Flushing air enters a turning drill spindle through a fixed swivel. Between them goes a short pipe that turns with the spindle and on which the swivel's seals run. It wears, and must be replaced without opening the gearbox.

From the spindle's top face:

- Below: socket of 32.00 mm, 26 deep, ending in the spindle's 22 mm bore.
- Above: swivel bore 40.5 mm, closing to 22 mm at height 53. Two lip seals for a 40 mm shaft lie at heights 17 to 23 and 35 to 41.
- Air with oil mist and some grit, 25 bar.
- Up to 80 rpm.
- 25 a year, plus spares.

The seals need a hard, smooth surface that doesn't rust under wet air. Stainless steel 420 can be hardened and ground, so I turn the pipe from it and finish it that way. At 80 rpm the surface runs at only 0.17 m/s.

The upper part is 39.94 mm across and 48 long. It covers both seals with 7 mm to spare and stops 5 mm short of the swivel's inner shoulder. A 2 mm chamfer leads it into the lips. The 22 mm bore matches the spindle's.

The lower part is 32.04 mm and 25 long, a firm press fit with 0.04 mm of interference. It needs no thread or screw to hold it. The air acts on the wider upper end and pushes the pipe onto its shoulder with about 447 mm² x 2.5 N/mm² = 1.1 kN. To renew it, one takes off the swivel and draws the pipe upward. Smooth walls and the 1 mm gap under its foot would give a puller no hold, while its fit in the 65 mm spindle resists with about 58 N/mm² x 2400 mm² x 0.12 = 17 kN. So the top of its bore has a thread M24x2, 20 deep, cut before hardening; the 22 mm bore is already the right core. A screw in that thread then draws the pipe against a tube that stands on the spindle's top face, so that the bearings take none of the pull.

The model, in OpenSCAD:

```openscad
// Wash pipe.
// The swivel's seals run on it; it is drawn out by the thread in its top, and renewed without opening the gearbox.

$fn = 96;

PIN_FIT = 0.06;

BORE_THROUGH = 22;
WASH_PIPE = 40;
WASH_SEAT = 32;
WASH_DEPTH = 25;
WASH_L = 48;
PULL_THREAD = 24;  // M24x2, cut before hardening; the bore is its core
PULL_DEPTH = 20;

SEAT_CHAMFER = 1;
TOP_CHAMFER = 2;

module wash_pipe() {
    seat = (WASH_SEAT + 0.04) / 2;
    r = (WASH_PIPE - PIN_FIT) / 2;

    rotate_extrude()
        polygon([
            [BORE_THROUGH / 2, -WASH_DEPTH],
            [seat - SEAT_CHAMFER, -WASH_DEPTH],
            [seat, -WASH_DEPTH + SEAT_CHAMFER],
            [seat, 0],
            [r, 0],
            [r, WASH_L - TOP_CHAMFER],
            [r - TOP_CHAMFER, WASH_L],
            [PULL_THREAD / 2, WASH_L],
            [PULL_THREAD / 2, WASH_L - PULL_DEPTH],
            [BORE_THROUGH / 2, WASH_L - PULL_DEPTH]
        ]);
}

wash_pipe();
```
